Design the spindle that drives a shaker's platform round a circle of 1.5 mm radius at up to 3,000 rpm.

Heights are from the underside of its lower bearing. Along the axis sit a trim weight (bore 8) from −12.5 to −4.5; the lower bearing, 8 bore, 0 to 7; a motor rotor, 17 bore, 15 to 27, bonded; the upper bearing, 15 bore, 38 to 47; and a counterweight, 15 bore, 50.5 to 62.5. The weights are held by M4 and M5 set screws from the crank pin's side.

On the crank pin sit a 10 bore bearing, 68 to 77, then disc springs to 79.4 and a 10 x 1 shaft circlip. The springs push the bearing down with 260 N and may let it sink 0.6.

At top speed the platform pulls 191 N on the pin, the counterweight 336 N the other way, and the trim weight 143 N on the pin's side. Rotor and weights go on from the ends. Yearly need: 2,000.

Crank pin and spindle in one piece leave no joint to work loose under a 191 N pull. C45 bar, turned, gives the bearing fits. The pin is cut last, in soft jaws bored 1.5 mm off centre. At 9.98 mm it lies wholly within the 14.98 mm hub, so no larger bar is needed for it.

Diameters step up from both ends to a 19 mm collar between rotor and upper bearing, so the rotor and the spindle's bearings slide on and meet a shoulder. Bearing seats are 0.02 mm under size, for retaining compound on the spindle and free sliding on the pin.

The hub ends at 66.5, 1.5 mm below the pin's bearing, so the bearing can sink 0.6 mm and the springs still press on the platform alone. A flat-bottomed dimple for each set screw fixes the weight's angle and height.

Stress is low: at the pin's root 191 N × 6 mm / 97.6 mm³ = 12 MPa, and in the 8 mm tail at the bearing's middle 143 × 12 / 50 = 34 MPa.

The model, in CadQuery:

```python
"""Eccentric. The spindle: it runs in two bearings of its own, and carries rotor, weights and crank pin.

z = 0 lies 35 below the underside of the lower bearing, from which the brief counts its heights."""

import cadquery as cq

THROW = 1.5
BEARING, SPINDLE_BEARING, PIN_BEARING = (8, 22, 7), (15, 32, 9), (10, 30, 9)  # bore, outside and width of ball bearings 608, 6002 and 6200: shielded (2Z), with a light grease of 26 mm2/s
SLIP = 0.02
JOURNAL, HUB_D, CRANK_PIN_D = [b[0] - SLIP for b in (BEARING, SPINDLE_BEARING, PIN_BEARING)]
BEARING_W = BEARING[2]
COLLAR_D = 11.5
PIN_GROOVE = (9.6, 1.1)
SHAFT_END = 2
TAIL_Z = 35
SPINDLE_Z = 73
PIN_SEAT_Z = 103
DISC_H = 0.6
DISCS = 4
PIN_CLIP_Z = PIN_SEAT_Z + PIN_BEARING[2] + DISCS * DISC_H
PIN_GROOVE_Z = PIN_CLIP_Z + 1 - PIN_GROOVE[1]  # the springs hold the circlip against the groove's upper side
STATOR = (25.5, 40, 8)
STATOR_Z = 52
ROTOR = (17, 24.7, 12)
ROTOR_Z, ROTOR_COLLAR_D, HUB_Z = STATOR_Z + (STATOR[2] - ROTOR[2]) / 2, 19, 101.5  # the hub ends well under the pin's bearing, so that the springs bear on the platform alone
WEIGHT_T = 12
WEIGHT_Z = 85.5
TRIM_T = 8
TRIM_Z = 22.5
DIMPLES = [(5, 5, WEIGHT_Z + WEIGHT_T / 2), (4, 2.5, TRIM_Z + TRIM_T / 2)]  # thread, radius of the tip and height of the weights' set screws


def journal(d, length, groove):
    """A bearing seat from z = 0 to length, then a circlip groove and a chamfered end."""
    seat = cq.Workplane("XY").circle(d / 2).extrude(length + SHAFT_END).faces(">Z").edges().chamfer(0.3)
    ring = cq.Workplane("XY", origin=(0, 0, length)).circle(d).circle(groove[0] / 2).extrude(groove[1])
    return seat.cut(ring)


SPINDLE_STEPS = [(JOURNAL, TRIM_Z, TAIL_Z + BEARING_W), (COLLAR_D, TAIL_Z + BEARING_W, ROTOR_Z), (ROTOR[0] - 0.03, ROTOR_Z, ROTOR_Z + ROTOR[2]),
                 (ROTOR_COLLAR_D, ROTOR_Z + ROTOR[2], SPINDLE_Z), (HUB_D, SPINDLE_Z, HUB_Z)]  # diameter, from and to

spindle = cq.Workplane("XY")
for d, low, high in SPINDLE_STEPS:
    spindle = spindle.copyWorkplane(cq.Workplane("XY", origin=(0, 0, low))).circle(d / 2).extrude(high - low)
spindle = spindle.faces("<Z").edges().chamfer(0.3)
spindle = spindle.union(journal(CRANK_PIN_D, PIN_GROOVE_Z - HUB_Z, PIN_GROOVE).translate((0, -THROW, HUB_Z)))
for d, tip, z in DIMPLES:
    spindle = spindle.cut(cq.Workplane("XZ", origin=(0, -tip, z)).circle(d / 2 + 0.05).extrude(d))

result = spindle
```
